Close the front of a 12 kg battery tray with a plate that stops against a UPS's chassis. Positions are x/z in mm, from the centre line and the lower edge.

- Chassis: face 216 x 80, bay floor z 5.5. Holes 3.2 at −87, 0, 87/77 and −71, 0, 97/3. Notches 5.2 wide, round ends centred at ±70/77 and ±84.3/2.
- Sheet-metal screws, 3.3 holes, need 1.5 mm of thread at −81.5, 0, 81.5/64.5.
- Tray: 3 mm rivets at 84/45, 0/54.8, 0/20.4, −95.6/45, 101.5/71. Front wall up to z 58.8; right wall's outside x 106.8.
- Handle passing through: 137.5 wide, z 41.7 to 51.1. Its 350 N pull presses the tray's front wall against the plate.
- Cable bushings at 96/59.8 and 96/37.6: 15.9 holes, upright flats 14.3 apart, no wall behind.
- Air: 600 mm² open, nothing passing a 6 mm rod.

Indoors; 50,000 a year.

Most of this plate is set by its neighbours; the free choices are sheet, vents and stiffening. It is galvanised steel DX51D, 1.21 thick, from a progressive die. That is too thin for 1.5 mm of thread, so the three screw holes get collars 1.2 high behind, which leaves 1.8 beyond their rounded mouths.

Forty 4.8 holes in two groups give 40 x 18.1 = 724 mm². They start at z 58.9, just above the tray's wall. Their webs are 1.55, which is thin for piercing.

Nothing backs the plate at the bushings, and only 4.8 of sheet is left beside their holes. The right edge is therefore folded back 11 over the tray's side wall. The fold enters the bay, so it ends at z 27, at a bend relief. Below that the plate is flat and seats on the chassis.

The handle's window is 142 x 10.7. The upper right corner, beyond a 4.8 gap, stands 6 lower.

The model, in FreeCAD:

```python
"""Front plate."""

import FreeCAD as App
import Part
from FreeCAD import Vector

PLATE_T = 1.21
R = 1.25  # inside the bends
CORNER = 1.5
RIVET_HOLE = 3.2
PLATE_W, PLATE_H, RETURN_DEPTH = 216, 80, 11
RETURN_Z, RELIEF_W, RELIEF_L = 27, 2, 3.5  # the return flange enters the bay, so it ends above the bay's floor, at a bend relief
VENT_D, VENT_PITCH, VENT_COLUMNS, VENT_X, VENT_Z = 4.8, 6.35, 10, 44.6, 64.5
COLLAR_D, COLLAR_H, COLLAR_XS = 3.3, 1.2, (-81.5, 0, 81.5)  # plain collars, in which the UPS's sheet-metal screws form their thread
FIXING_D = 3.2
FIXINGS = [(x, PLATE_H - 3) for x in (-87, 0, 87)] + [(x, 3) for x in (-71, 0, 97)]
NOTCH_W = 5.2
NOTCHES = [(x, PLATE_H - 3) for x in (-70, 70)] + [(x, 2) for x in (-84.3, 84.3)]  # centres of their round ends
EAR_X, EAR_TOP, EAR_GAP, EAR_GAP_Z = 98.5, 74, 4.8, 70.8
WINDOW_W, WINDOW_BOTTOM, WINDOW_TOP = 142, 41, 51.7
BUSH_X, BUSH_ZS, BUSH_HOLE, BUSH_FLATS = 96, (59.8, 37.6), 15.9, 14.3  # 5/8 in strain-relief hole with two flats
WALL_RIVETS = [(84, 45), (0, 54.8), (0, 20.4)]
LEFT_RIVET = (-95.6, 45)
EAR_RIVET = (101.5, 71)
FRONT_RIVETS = [*WALL_RIVETS, LEFT_RIVET, EAR_RIVET]


def edges_at(part, *points):
    """The edge whose centre lies nearest to each point."""
    return [min(part.Edges, key=lambda edge: edge.CenterOfMass.distanceToPoint(Vector(*point))) for point in points]


def cylinder(x, z, diameter, height, y=0):
    """A cylinder that runs back from y."""
    return Part.makeCylinder(diameter / 2, height, Vector(x, y, z), Vector(0, 1, 0))


half, step = PLATE_W / 2, EAR_X - EAR_GAP
depth = PLATE_T + COLLAR_H
collars = [(x, VENT_Z) for x in COLLAR_XS]

# face and return flange
bend = Vector(half - PLATE_T - R, PLATE_T + R, RETURN_Z)
up = Vector(0, 0, 1)
flange_end = Part.makePolygon([
    Vector(half, PLATE_T + R, RETURN_Z),
    Vector(half, RETURN_DEPTH, RETURN_Z),
    Vector(half - PLATE_T, RETURN_DEPTH, RETURN_Z),
    Vector(half - PLATE_T, PLATE_T + R, RETURN_Z),
])
face_end = Part.makePolygon([
    Vector(half - PLATE_T - R, PLATE_T, RETURN_Z),
    Vector(-half, PLATE_T, RETURN_Z),
    Vector(-half, 0, RETURN_Z),
    Vector(half - PLATE_T - R, 0, RETURN_Z),
])
profile = Part.Wire([
    Part.makeCircle(PLATE_T + R, bend, up, 270, 360),
    *flange_end.Edges,
    Part.makeCircle(R, bend, up, 270, 360),
    *face_end.Edges,
])
plate = Part.Face(profile).extrude(Vector(0, 0, PLATE_H - RETURN_Z))
# below the flange the face is flat, and seats on the chassis
plate = plate.fuse(Part.makeBox(PLATE_W, PLATE_T, RETURN_Z, Vector(-half, 0, 0)))
# the ear stands lower, beyond a gap
plate = plate.cut(Part.makeBox(half, RETURN_DEPTH, PLATE_H, Vector(step, 0, EAR_TOP)))
plate = plate.cut(Part.makeBox(EAR_GAP, PLATE_T, PLATE_H, Vector(step, 0, EAR_GAP_Z)))
plate = plate.fuse([cylinder(x, z, COLLAR_D + PLATE_T, COLLAR_H, PLATE_T) for x, z in collars]).removeSplitter()

cuts = []
for x in (-VENT_X, VENT_X):
    for column in range(VENT_COLUMNS):
        vent_x = x + (column - (VENT_COLUMNS - 1) / 2) * VENT_PITCH
        for z in (VENT_Z - VENT_PITCH / 2, VENT_Z + VENT_PITCH / 2):
            cuts.append(cylinder(vent_x, z, VENT_D, depth))
for points, diameter in ((collars, COLLAR_D), (FIXINGS, FIXING_D), (FRONT_RIVETS, RIVET_HOLE)):
    cuts += [cylinder(x, z, diameter, depth) for x, z in points]
for x, z in NOTCHES:
    edge_z = PLATE_H if z > PLATE_H / 2 else 0
    cuts.append(cylinder(x, z, NOTCH_W, depth))
    cuts.append(Part.makeBox(NOTCH_W, depth, abs(edge_z - z), Vector(x - NOTCH_W / 2, 0, min(z, edge_z))))

relief_x = half - RELIEF_L + RELIEF_W / 2
cuts.append(cylinder(relief_x, RETURN_Z - RELIEF_W / 2, RELIEF_W, depth))
cuts.append(Part.makeBox(half - relief_x, depth, RELIEF_W, Vector(relief_x, 0, RETURN_Z - RELIEF_W)))

window = Part.makeBox(WINDOW_W, depth, WINDOW_TOP - WINDOW_BOTTOM, Vector(-WINDOW_W / 2, 0, WINDOW_BOTTOM))
window_corners = [(x, depth / 2, z) for x in (-WINDOW_W / 2, WINDOW_W / 2) for z in (WINDOW_BOTTOM, WINDOW_TOP)]
cuts.append(window.makeFillet(PLATE_T / 2, edges_at(window, *window_corners)))

flats = Part.makeBox(BUSH_FLATS, depth, PLATE_H, Vector(BUSH_X - BUSH_FLATS / 2, 0, 0))
cuts += [cylinder(BUSH_X, z, BUSH_HOLE, depth).common(flats) for z in BUSH_ZS]

plate = plate.cut(cuts).removeSplitter()

corners = [(-half, 0), (-half, PLATE_H), (step, PLATE_H), (step, EAR_GAP_Z), (EAR_X, EAR_GAP_Z), (EAR_X, EAR_TOP), (half, RETURN_Z - RELIEF_W), (half, 0)]
plate = plate.makeFillet(CORNER, edges_at(plate, *[(x, PLATE_T / 2, z) for x, z in corners]))
plate = plate.makeFillet(CORNER, edges_at(plate, *[(half - PLATE_T / 2, RETURN_DEPTH, z) for z in (RETURN_Z, EAR_TOP)]))
plate = plate.makeFillet(PLATE_T / 2, edges_at(plate, *[(x, 0, z) for x, z in collars]))

result = plate
Part.show(result)
```
